Chassis for a caged toy quadcopter, 200,000 a year. Measure z from the floor, r from the centre. Four 6×15 mm motors stand on the diagonals, r 32, from z 12.2, leads out below. Their 38.8 mm propellers turn above z 28.5. A 20×22×7 mm cell lies at z 7.6, its middle 1 mm forward of the centre, between 1.5 mm foam pads squeezed to 1.1 mm. Above, at z 15.7, a 32×0.8 mm round board takes 35 N from a rear plug (z 14.45), 20 N from a front button (z 18.25). Two optical parts look down: a 5 mm receiver at x 13.4 and, at x -13.4, a 3 mm emitter in a sleeve with a 4.9 mm nose. Front and rear, 6 mm infrared tubes tilt 20° down on 1.8 mm lugs, 7.4 mm across, r 51, z 23.2. The hub cover seats at z 21.3, screwed at r 23.2 diagonally. The cage seats at z 33, r 59.8; its eight posts, r 56.1, 22.5° off the axes, end at z 31, pinned and screwed alternately. A 5 mm lamp strip lines the rim. Its leads and the tubes' run in to the board along the front and rear spokes. Catches press 10 N.

So many neighbours on one datum call for one piece, and at this volume that means moulded PP, which is light and survives drops. Nearly everything opens upward so that one core forms it. Only the pod windows and the charging port need slides.

Each pod grips its 6.0 mm can in a 5.9 mm bore, but only over the lowest 2.6 mm. Above that the bore is relieved and drafted, so the can goes in easily. The can stands on a ledge, with room below for the leads to turn into a groove.

Ribs in the belly fence the cell in and carry the board. Their shoulders back its edge against plug and button. Pegs of 0.9 mm would meet the board's 1.1 mm holes after 0.10 mm, before its edge reaches the shoulders at 0.16 mm, and so take the push first: 35 N on four pegs is 14 MPa in shear, most of what PP bears. The pegs are therefore 0.7 mm; with 0.20 mm of play they leave the push to the shoulders. The receiver moves with the board and would touch a 5.3 mm hole after 0.15 mm, so its hole is 5.5 mm. The sleeve's 4.9 mm nose has 0.20 mm of play in a 5.3 mm hole, which is enough. The hub cover's designer is asked to widen the hole for the board's 5 mm lamp from 5.2 to 5.4 mm, or the lamp would touch first, after 0.10 mm. The rim is a channel with a 0.9 mm band, which is stiff for its weight and holds the lamp strip behind a lip. Three rings, 1.1 mm wide, tie arms and spokes together and leave most of the area open to the air. The tubes' lugs snap under arches in the cradles' cheeks.

The model, in build123d:

```python
"""Lower frame."""

import math
from build123d import *

RIM_R = 60
WALL = 1.0
DRAFT = 1  # degrees, on outer walls
RIB_DRAFT = 0.6  # degrees, on ribs, pods, cradles and the rim
LEAD_IN = 0.3
DECK = 21.3  # top of the frame's rings and hub: the seam of the hub cover
QUARTERS = (0, 90, 180, 270)
DIAGONALS = (45, 135, 225, 315)
SEAM = 33  # between the cage and the rim band
POST_ANGLE, POST_R = 22.5, 56.1
PIN_POSTS, SCREW_POSTS = ([angle + side * POST_ANGLE for angle in QUARTERS] for side in (1, -1))  # pins locate the cage, screws hold it
PIN_D = 1.8
PIN_L = 2.7
PIN_PLAY = 0.1
BAND_Z, BAND_T = 27, 0.9
RIM_IN, RIM_FLOOR, LIP_T, LIP_TOP = 57.3, 27.9, 0.75, 29.6
STRIP_GAP = 5
HUB_R, BELLY_Z, BELLY_ROUND = 18, 5.5, 1.6
COLLAR_R, ARM_W, ARM_Z, ARM_BLEND = 18.3, 7.4, 18.4, 5
MOTOR_R = 32
POD_R, POD_Z, POD_ROUND = 4.4, 7.4, 1.6
LEG_TOP_R, LEG_FOOT_R, LEG_ROUND = 2.2, 1.85, 0.6
POD_WINDOW = (3.8, 3.4, 10.9)  # width, height, z
MOTOR_Z, MOTOR_PRESS, MOTOR_LEDGE, MOTOR_LAND, MOTOR_RELIEF = 12.2, 0.1, 0.5, 2.6, 0.15  # the can stands on a ledge, gripped by a land without draft
GROOVE_W, GROOVE_R = 2, 4.1  # way of the motor's leads up the pod
RINGS = ((32.4, 2.6), (43.5, 2.6), (53.5, 1.8))  # radius, height
RING_W, RING_ROUND = 1.1, 0.35
STAY_W, STAY_T = 3.4, 1.7
STAY_ROOT = 3.3  # a stay deepens toward its pod
SPOKE_W, SPOKE_H, CHANNEL_W, CHANNEL_H = 4.6, 2, 2.9, 1
CLIP_R, CLIP_L, CLIP_GAP, CLIP_REACH, CLIP_T = 34.8, 3.6, 1.4, 2.1, 0.9
CRADLE_GAP, CRADLE_Z = 6.2, 18.6
CHEEK_FROM, CHEEK_TO, CHEEK_T, CHEEK_ROUND, STRUT_T = 47.5, 54, 1.1, 1.2, 0.9
SADDLE = (-2.7, 2.6)  # along the emitter, from its lugs
RELIEF = (49.5, 1.8, 3.2)  # radius, length, width of the opening in the saddle
BROW_R, BROW_Z, BROW_DROP = 57.5, 24.7, 1.1
SOCKET_D, SOCKET_TOP = 3.8, 31
SCREW_R = 23.2
BOSS_D = 3.2
CLEAR_D = 1.6
BOSS_Z = DECK - 1.1  # the cover's bosses reach into the arms, for two diameters of full thread
RIB_T, RIB_L, RIB_OFFSET, CELL_PLAY = 1, 8, 6.8, 0.5
PEG_X, PEG_D, BOARD_PLAY = 13, 0.7, 0.15  # the pegs have more play in the board's 1.1 holes than its edge has at the shoulders
DOWN_X, RECEIVER_HOLE, SLEEVE_HOLE = 13.4, 5.5, 5.3  # receiver at +x, emitter in its sleeve at -x; both clear their holes when the board moves to its shoulders
PORT, PORT_FLAT = (8, 3.2), 0.28  # passes a micro USB B plug; the flat lets its grip come within 1.3 of the socket
CAN_D = 6
EYE_R, EYE_Z, EYE_TILT = 51, 23.2, 20  # the lugs' axis; the tube looks down by the tilt
TUBE_D = 6
TRUNNION_D = 1.8
TRUNNION_PLAY = 0.1
CELL, CELL_PCM = (20, 22, 7), 2
PAD_SQUEEZED = 1.1
CELL_Z = BELLY_Z + WALL + PAD_SQUEEZED
BOARD_R = 16
BOARD_T = 0.8
BOARD_Z = CELL_Z + CELL[2] + PAD_SQUEEZED
BOARD_TOP = BOARD_Z + BOARD_T
SWITCH = (6, 3.5, 3.5)
SWITCH_Y = -13.25
BUTTON_L = 5.2
BUTTON_Y, BUTTON_Z = SWITCH_Y - SWITCH[1] / 2, BOARD_TOP + SWITCH[2] / 2
USB = (7.5, 4.7, 2.5)
USB_Z = BOARD_Z - USB[2] / 2
LOW = (Align.CENTER, Align.CENTER, Align.MIN)
HIGH = (Align.CENTER, Align.CENTER, Align.MAX)
OUTWARD = (Align.MIN, Align.CENTER)


def polar(radius, angle, across=0.0):
    """The point at that radius and angle, moved across to the left."""
    c, s = math.cos(math.radians(angle)), math.sin(math.radians(angle))
    return radius * c - across * s, radius * s + across * c


def lean(height, angle=DRAFT):
    return height * math.tan(math.radians(angle))


def turned(angles):
    return Locations(*[Rot(0, 0, angle) for angle in angles])


def corners(sketch, *points):
    return [sketch.vertices().sort_by_distance((x, y, 0))[0] for x, y in points]


def drafted(outline, height, angle):
    """A level outline drawn up or down by height, narrowing as it goes."""
    z, way, prisms = outline.faces()[0].center().Z, (0, 0, math.copysign(1, height)), []
    for region in outline.faces():
        with BuildPart() as prism:
            extrude(region, abs(height), dir=way)
            draft([face for face in prism.faces() if abs(face.normal_at().Z) < 0.5], Plane((0, 0, z), z_dir=way), angle)
        prisms.append(prism.part)
    return prisms


def mirrored(x, y):
    return [(x, y), (-x, y), (-x, -y), (x, -y)]


def star(inset, z):
    """Outline of the hub and its four arms, that far inside the skin."""
    reach = MOTOR_R if inset == 0 else MOTOR_R - GROOVE_R + 0.3
    with BuildSketch(Plane.XY.offset(z)) as outline:
        Circle(COLLAR_R - inset)
        with turned(DIAGONALS):
            Rectangle(reach, ARM_W - 2 * inset, align=OUTWARD)
        fillet([v for v in outline.vertices() if math.hypot(v.X, v.Y) < COLLAR_R + 1 and abs(v.Y) > 1], ARM_BLEND + inset)
    return outline.sketch


def belly(inset):
    """The cup under the hub, or with inset the room in it."""
    top, floor = HUB_R - inset, BELLY_Z + inset
    with BuildPart() as cup:
        with Locations((0, 0, floor)):
            Cone(top - lean(DECK - floor), top, DECK - floor, align=LOW)
        fillet(cup.edges().group_by(Axis.Z)[0], BELLY_ROUND - inset)
    return cup.part


def pod():
    """A motor pod with its leg and the rib that covers the leads, on the x axis."""
    foot = POD_R - lean(DECK - POD_Z, RIB_DRAFT)
    with BuildPart() as body:
        with BuildSketch(Plane.XZ.shift_origin((MOTOR_R, 0, 0))) as half:
            Polygon((0, 0), (LEG_FOOT_R, 0), (LEG_TOP_R, POD_Z), (foot, POD_Z), (POD_R, DECK), (0, DECK), align=None)
            fillet(corners(half, (foot, POD_Z)), POD_ROUND)
            fillet(corners(half, (LEG_FOOT_R, 0)), LEG_ROUND)
        revolve(axis=Axis((MOTOR_R, 0, 0), (0, 0, 1)))
        with BuildSketch(Plane.XY.offset(DECK), mode=Mode.PRIVATE) as rib:
            with Locations((MOTOR_R - GROOVE_R - WALL, 0)):
                RectangleRounded(POD_R, GROOVE_W + 2 * WALL, 1.2, align=OUTWARD)
        add(drafted(rib.sketch, POD_Z + 0.4 - DECK, RIB_DRAFT))
    return body.part


def pod_room():
    """The motor's seat, the room under it where the leads turn, their groove and the leg's core"""
    seat, floor = (CAN_D - MOTOR_PRESS) / 2, POD_Z + WALL
    under, land_top = seat - MOTOR_LEDGE, MOTOR_Z + MOTOR_LAND
    mouth = seat + MOTOR_RELIEF + lean(DECK - land_top)
    with BuildPart() as room:
        with BuildSketch(Plane.XZ.shift_origin((MOTOR_R, 0, 0))):
            Polygon((0, WALL), (LEG_FOOT_R - WALL, WALL), (LEG_TOP_R - WALL, floor), (under - lean(MOTOR_Z - floor), floor), (under, MOTOR_Z), (seat, MOTOR_Z),
                    (seat, land_top), (seat + MOTOR_RELIEF, land_top + LEAD_IN), (mouth, DECK - LEAD_IN), (mouth + LEAD_IN, DECK), (0, DECK), align=None)
        revolve(axis=Axis((MOTOR_R, 0, 0), (0, 0, 1)))
        with BuildSketch(Plane.XY.offset(DECK), mode=Mode.PRIVATE) as groove:
            with Locations((MOTOR_R - GROOVE_R - 0.1, 0)):
                RectangleRounded(GROOVE_R - 1.2, GROOVE_W + 0.2, 0.4, align=OUTWARD)
        add(drafted(groove.sketch, floor + 0.4 - DECK, RIB_DRAFT))
    return room.part


def side_openings(side):
    """The windows of the two front (side -1) or rear (+1) pods, and at the rear the charging port, each run outward."""
    x, y = polar(MOTOR_R, 45)
    width, height, z = POD_WINDOW
    with BuildPart() as openings:
        with BuildSketch(Plane.XZ.offset(-side * y)):
            with Locations((x, z), (-x, z)):
                RectangleRounded(width, height, 0.8)
        extrude(amount=-side * 2 * POD_R)
        if side > 0:
            with BuildSketch(Plane.XZ.offset(-(HUB_R - 3))):
                with Locations((0, USB_Z)):
                    RectangleRounded(*PORT, 0.8)
            extrude(amount=-2 * POD_R)
            with BuildSketch(Plane.YZ):
                low, out = 2 * USB_Z - ARM_Z, HUB_R - 3 + 2 * POD_R
                Polygon(*[(HUB_R - lean(DECK - level) - PORT_FLAT, level) for level in (ARM_Z, low)], (out, low), (out, ARM_Z), align=None)
            extrude(amount=PORT[0] / 2, both=True)
    return openings.part


def drafted_slab(middle, thick, angle):
    """All that lies within a wall along x: upright to the deck, and from there up thinner by the angle, or thicker if that is negative."""
    half, top = thick / 2, thick / 2 - lean(BAND_Z - DECK, angle)
    with BuildPart() as slab:
        with BuildSketch(Plane.YZ):
            with Locations((middle, 0)):
                Polygon((-half, 0), (half, 0), (half, DECK), (top, BAND_Z), (-top, BAND_Z), (-half, DECK), align=None)
        extrude(amount=RIM_R)
    return slab.part


def stay(start, middle, thick, root, end):
    """A bar that runs out from start, where it is root deep, and rises to the rim; its underside ends in the points of end."""
    knee, low = RINGS[2][0], DECK - STAY_T
    with BuildPart() as bar:
        with BuildSketch(Plane.XZ.offset(-middle)) as side:
            Polygon((start, DECK - root), (knee + 0.8, low), *end, (RIM_IN, BAND_Z), (knee - 0.3, DECK), (start, DECK), align=None)
            fillet(corners(side, (knee + 0.8, low)), 2)
        extrude(amount=thick, both=True)
        add(drafted_slab(middle, thick, -RIB_DRAFT), mode=Mode.INTERSECT)
    return bar.part


def under_eye(along):
    """Side view: the point under the emitter tube, so far along it from its lugs."""
    x, z = polar(along, -EYE_TILT, -TUBE_D / 2)
    return EYE_R + x, EYE_Z + z


def trunnion_slots():
    """The arches in a cradle's cheeks, which the tube's lugs snap under."""
    half, depth = TRUNNION_D / 2 + TRUNNION_PLAY, EYE_Z - CRADLE_Z
    with BuildPart() as slots:
        with BuildSketch(Plane.XZ.offset(CRADLE_GAP / 2), Plane.XZ.offset(-CRADLE_GAP / 2 - CHEEK_T)):
            with Locations((EYE_R, EYE_Z)):
                Circle(half)
                Polygon((-half, 0), (-half - lean(depth), -depth), (half + lean(depth), -depth), (half, 0), align=None)
        extrude(amount=CHEEK_T)
    return slots.part


def clip_window():
    """The opening under a wire clip's finger, through which it is moulded."""
    depth = SPOKE_H + CLIP_GAP
    with BuildSketch(Plane.XY.offset(DECK - SPOKE_H)) as mouth:
        with Locations((CLIP_R, (CHANNEL_W - CLIP_REACH) / 2)):
            Rectangle(CLIP_L + 0.2, CLIP_REACH + 0.2)
    return drafted(mouth.sketch, depth, DRAFT)[0]


def wire_channel():
    with BuildPart() as channel:
        with Locations((HUB_R - 2, 0, DECK)):
            Box(CHEEK_FROM - HUB_R, CHANNEL_W, CHANNEL_H, align=(Align.MIN, Align.CENTER, Align.MAX))
    return channel.part


def wire_clip():
    """A post on the spoke's rail, with a finger over the channel."""
    with BuildPart() as clip:
        with BuildSketch(Plane.XY.offset(DECK), mode=Mode.PRIVATE) as plan:
            with Locations((CLIP_R, SPOKE_W / 2)):
                Rectangle(CLIP_L, (SPOKE_W - CHANNEL_W) / 2 + CLIP_REACH, align=(Align.CENTER, Align.MAX))
        add(drafted(plan.sketch, CLIP_GAP + CLIP_T, DRAFT))
        fillet(clip.edges().group_by(Axis.Z)[-1].sort_by(Axis.Y)[-1], 0.6)
    return clip.part


def cradle():
    """Floor and saddle, two cheeks with their struts to the rim, and the brow that is arched over the tube's mouth."""
    start, low, side = RINGS[1][0] - RING_W / 2 - 0.2, DECK - SPOKE_H, (CRADLE_GAP + CHEEK_T) / 2
    back, front = under_eye(SADDLE[0]), under_eye(SADDLE[1])
    underside = [(start, DECK), (start, low), (front[0] - 2, low), (front[0], CRADLE_Z)]
    with BuildPart() as cheek:
        with BuildSketch(Plane.XZ) as outline:
            Polygon(*underside, (CHEEK_TO - 0.6, CRADLE_Z), (CHEEK_TO, DECK - STAY_T + 0.2), (CHEEK_TO - 0.1, BAND_Z), (CHEEK_FROM + 0.1, BAND_Z), (CHEEK_FROM, DECK), align=None)
            fillet(corners(outline, (CHEEK_FROM, BAND_Z), (CHEEK_TO, BAND_Z)), CHEEK_ROUND)
        extrude(amount=-CRADLE_GAP)
        add(drafted_slab(side, CHEEK_T, RIB_DRAFT), mode=Mode.INTERSECT)
        add(stay(EYE_R, side, STRUT_T, STAY_T, [(BROW_R + WALL, BROW_Z + 0.8), (BROW_R + WALL, BAND_Z)]))
    with BuildPart() as brow:
        with BuildSketch(Plane.XY.offset(BAND_Z), mode=Mode.PRIVATE) as plan:
            with Locations((BROW_R, 0)):
                Rectangle(WALL, 2 * side, align=OUTWARD)
        add(drafted(plan.sketch, BROW_Z - BROW_DROP - BAND_Z, RIB_DRAFT))
        with BuildSketch(Plane.YZ):
            with Locations((0, BROW_Z)):
                Circle(CRADLE_GAP / 2 + 0.3, align=(Align.CENTER, Align.MAX))
        extrude(amount=RIM_R, mode=Mode.SUBTRACT)
    with BuildPart() as body:
        with BuildSketch(Plane.XZ):
            Polygon(*underside, front, back, (back[0] - 1, DECK - CHANNEL_H), (start + WALL, DECK - CHANNEL_H), (start + WALL, DECK), align=None)
        extrude(amount=CRADLE_GAP / 2, both=True)
        with Locations((RELIEF[0], 0, DECK)):
            Box(*RELIEF[1:], 2 * SPOKE_H + 2, mode=Mode.SUBTRACT)
        add([cheek.part, cheek.part.mirror(Plane.XZ), brow.part])
        add(trunnion_slots(), mode=Mode.SUBTRACT)
    return body.part


def spoke():
    """A spoke along x with its wire clip, ending in a cradle; only the front and rear ones carry an emitter."""
    with BuildPart() as bar:
        with Locations((HUB_R - WALL / 2, 0, DECK)):
            Box(RINGS[1][0] - HUB_R, SPOKE_W, SPOKE_H, align=(Align.MIN, Align.CENTER, Align.MAX))
        add([wire_clip(), cradle()])
    return bar.part


def button_notch():
    """The power button drops in through the forked root of the front spoke."""
    with BuildPart() as notch:
        with BuildSketch(Plane.XZ.offset(-BUTTON_Y)):
            with Locations((0, BUTTON_Z)):
                Circle(CHANNEL_W / 2)
                Rectangle(CHANNEL_W, DECK - BUTTON_Z, align=(Align.CENTER, Align.MIN))
        extrude(amount=BUTTON_L + 0.5)
    return notch.part


def hub_room():
    """The inside of the belly and of the hollow arms."""
    with BuildPart() as room:
        add(belly(WALL))
        add(drafted(star(WALL, DECK), ARM_Z + WALL - DECK, DRAFT))
        with turned(DIAGONALS):
            add(pod_room())
    return room.part


def rim():
    """The band that takes the knocks, with the groove for the lamp strip behind it and the sockets that the cage's posts stand on."""
    lip, band = lean(LIP_TOP - RIM_FLOOR, RIB_DRAFT), lean(SEAM - RIM_FLOOR)
    groove_in, groove_out, bore = RIM_IN + LIP_T, RIM_R - BAND_T, (PIN_D + PIN_PLAY) / 2
    with BuildPart() as ring:
        with BuildSketch(Plane.XZ) as section:
            Polygon((RIM_IN, BAND_Z), (RIM_R, BAND_Z), (RIM_R - lean(SEAM - BAND_Z, RIB_DRAFT), SEAM), (groove_out + band, SEAM), (groove_out, RIM_FLOOR), (groove_in, RIM_FLOOR),
                    (groove_in - lip, LIP_TOP), (RIM_IN + lean(LIP_TOP - BAND_Z, RIB_DRAFT), LIP_TOP), align=None)
            fillet(corners(section, (groove_out, RIM_FLOOR), (groove_in - lip, LIP_TOP)), LEAD_IN)
        revolve(axis=Axis.Z)
        with turned(PIN_POSTS + SCREW_POSTS), Locations((POST_R, 0, BAND_Z)):
            Cone(SOCKET_D / 2, SOCKET_D / 2 - lean(SOCKET_TOP - BAND_Z), SOCKET_TOP - BAND_Z, align=LOW)
        with turned(PIN_POSTS), Locations((POST_R, 0, SOCKET_TOP)):
            Cone(bore, bore + lean(PIN_L + LEAD_IN), PIN_L + LEAD_IN, align=HIGH, mode=Mode.SUBTRACT)
            Cone(bore, bore + LEAD_IN, LEAD_IN, align=HIGH, mode=Mode.SUBTRACT)
        with turned(SCREW_POSTS), Locations((POST_R, 0, SOCKET_TOP)):
            Cone(CLEAR_D / 2, CLEAR_D / 2 + lean(SOCKET_TOP - BAND_Z), SOCKET_TOP - BAND_Z, align=HIGH, mode=Mode.SUBTRACT)
        with BuildSketch(Plane.XY.offset(RIM_FLOOR)):  # a stop for each end of the lamp strip
            with Locations(*row(0, (groove_in + groove_out) / 2, STRIP_GAP - LIP_T - 0.4, 2, "x")):
                Rectangle(LIP_T, groove_out - groove_in + LIP_T)
        extrude(amount=WALL, taper=DRAFT)
    return ring.part


def hub_fittings():
    """Bosses for the cover's screws, and ribs that fence the cell in and carry the board: pegs clock it, shoulders take the push of plug and button"""
    root, seat = BELLY_Z + WALL / 2, BOARD_R + BOARD_PLAY
    thick = RIB_T + 2 * lean(BOARD_Z - root, RIB_DRAFT)
    with BuildPart() as fittings:
        with BuildSketch(Plane.XY.offset(root), mode=Mode.PRIVATE) as roots:
            with Locations(*mirrored(CELL[0] / 2 + CELL_PLAY + RIB_L / 2, RIB_OFFSET)):
                Rectangle(RIB_L, thick)
            with Locations((0, -CELL_PCM / 2)), Locations(*mirrored(RIB_OFFSET, CELL[1] / 2 + CELL_PLAY + RIB_L / 2)):
                Rectangle(thick, RIB_L)
        add(drafted(roots.sketch, BOARD_TOP + LEAD_IN - root, RIB_DRAFT))
        with BuildSketch(Plane.XZ):
            Polygon((0, BOARD_Z), (seat, BOARD_Z), (seat, BOARD_TOP), (seat + LEAD_IN, BOARD_TOP + LEAD_IN), (0, BOARD_TOP + LEAD_IN), align=None)
        revolve(axis=Axis.Z, mode=Mode.SUBTRACT)
        with BuildSketch(Plane.XY.offset(root), mode=Mode.PRIVATE) as fence:  # between the cell and the charging socket
            with Locations((0, (CELL[1] - CELL_PCM) / 2 + CELL_PLAY)):
                Rectangle(2 * RIB_OFFSET, RIB_T, align=(Align.CENTER, Align.MIN))
        add(drafted(fence.sketch, CELL_Z + CELL[2] + 0.2 - root, RIB_DRAFT))
        add(belly(WALL / 2), mode=Mode.INTERSECT)
        with Locations(*[(x, y, BOARD_Z) for x, y in mirrored(PEG_X, RIB_OFFSET)]):
            Cone(PEG_D / 2, PEG_D / 2 - 0.08, BOARD_T - 0.05, align=LOW)
        with Locations((0, 0, ARM_Z + WALL)), PolarLocations(SCREW_R, 4, DIAGONALS[0]):
            Cylinder(BOSS_D / 2, BOSS_Z - ARM_Z - WALL, align=LOW)
    return fittings.part


def row(x, y, pitch, count, along="y"):
    steps = [(k - (count - 1) / 2) * pitch for k in range(count)]
    return [(x, y + step) if along == "y" else (x + step, y) for step in steps]


with BuildPart() as frame:
    with BuildSketch(Plane.XZ):
        for radius, height in RINGS:
            with Locations((radius, DECK)):
                RectangleRounded(RING_W, height, RING_ROUND, align=(Align.CENTER, Align.MAX))
    revolve(axis=Axis.Z)
    with Locations((0, 0, DECK)), PolarLocations(RINGS[2][0], 4):  # the outer ring stops at each cradle
        Box(TUBE_D, CRADLE_GAP + WALL, TUBE_D, mode=Mode.SUBTRACT)
    add([belly(0), *drafted(star(0, DECK), ARM_Z - DECK, DRAFT)])
    with turned(DIAGONALS):
        add([pod(), stay(MOTOR_R + POD_R - WALL, 0, STAY_W, STAY_ROOT, [(RIM_R - BAND_T / 2, BAND_Z)])])
    with turned(QUARTERS):
        add(spoke())
        add([wire_channel(), clip_window()], mode=Mode.SUBTRACT)
    add([hub_room(), button_notch(), side_openings(-1), side_openings(1)], mode=Mode.SUBTRACT)
    add([rim(), hub_fittings()])
    for x, hole in ((DOWN_X, RECEIVER_HOLE), (-DOWN_X, SLEEVE_HOLE)):
        with Locations((x, 0, BELLY_Z)):
            Cylinder(hole / 2, 2 * WALL + 0.2, mode=Mode.SUBTRACT)
    with Locations((0, 0, DECK)), PolarLocations(SCREW_R, 4, DIAGONALS[0]):
        Hole(CLEAR_D / 2, DECK - ARM_Z + 0.5)

result = frame.part
```
